- Joins the end of a conveyor's cross member to the flat inner face of the side frame. Datum: the cross member's axis on that face.
- Cross member: 40 x 40, with an M8 thread in its core.
- Side frame: 80 high, with a slot for M8 hammer nuts along its mid-height.
- The cross member's end lies 8 from the side frame.
- Plastic guides hook over the frame's top and bottom edges. Their feet come within 0.5 of the frame's inner face plane, from 32 to 44 above and below the axis. They let go if they move 3.5 inward, and this part must prevent that.
- Worst load is lifting by slings: 250 N down at one end.
- Dry hall, 2,400 a year.

The part is a flat spacer with three holes, so it is sawn from 8 mm 6061 bar and drilled in a jig. At 2,400 a year the jig pays and a casting or forging would add nothing.

The middle hole is countersunk on the frame side. Its M8 head sits 0.2 below the surface, so the plate still lies flat on the frame.

Two 9 mm holes at ±30 take the cap screws into the hammer nuts. At that distance a 13 mm head clears the 40 mm cross member by 3.5 mm. With 10 mm from each hole's centre to the end, the length comes to 80.

The height is 84, so the plate overlaps the guides' feet. They can move only 0.5 mm before they touch it, well short of the 3.5 mm that would release them.

Two M8 screws at 15 N m clamp with about 9.4 kN each. At a friction of 0.15 they hold 2.8 kN against the 250 N.

CAD program (build123d, mm):

```python
"""Cross plate."""

import math
from build123d import *

FRAME_W = 470
BELT_W = 455
BELT_INNER_R = 997
HALF = FRAME_W / 2
MID_R = BELT_INNER_R + BELT_W / 2
CLEAR = {4: 4.5, 5: 5.5, 6: 6.6, 8: 9}
PROFILE_W = 20
KEEPER_SUNK = 0.2
SINK = {d: 2.24 * d + 2 * KEEPER_SUNK for d in (4, 8)}  # countersinks for ISO 10642
CROSS_PLATE_L, CROSS_PLATE_H, CROSS_PLATE_T, CROSS_SCREW_X = 80, 84, 8, 30


def outline(points):
    with BuildSketch(mode=Mode.PRIVATE) as sketch:
        with BuildLine():
            Polyline(*points, close=True)
        make_face()
    return sketch.sketch


side = 0

radius = MID_R + side * (HALF - PROFILE_W)
rise = side * (radius - math.sqrt(radius**2 - (CROSS_PLATE_L / 2) ** 2))
left, right = (-CROSS_PLATE_L / 2, rise), (CROSS_PLATE_L / 2, rise)
with BuildPart() as plate:
    with BuildSketch(Plane.XZ):
        with BuildLine():
            Polyline(right, (CROSS_PLATE_L / 2, CROSS_PLATE_T), (-CROSS_PLATE_L / 2, CROSS_PLATE_T), left)
            ThreePointArc(left, (0, 0), right) if side else Line(left, right)
        make_face()
    extrude(amount=CROSS_PLATE_H / 2, both=True)
    with GridLocations(2 * CROSS_SCREW_X, 0, 2, 1):
        Hole(CLEAR[8] / 2)
    head = SINK[8] / 2
    revolve(Plane.YZ * outline([(0, -1), (head + 1, -1), (CLEAR[8] / 2, head - CLEAR[8] / 2), (CLEAR[8] / 2, CROSS_PLATE_T), (0, CROSS_PLATE_T)]), Axis.Z, mode=Mode.SUBTRACT)

result = plate.part
```
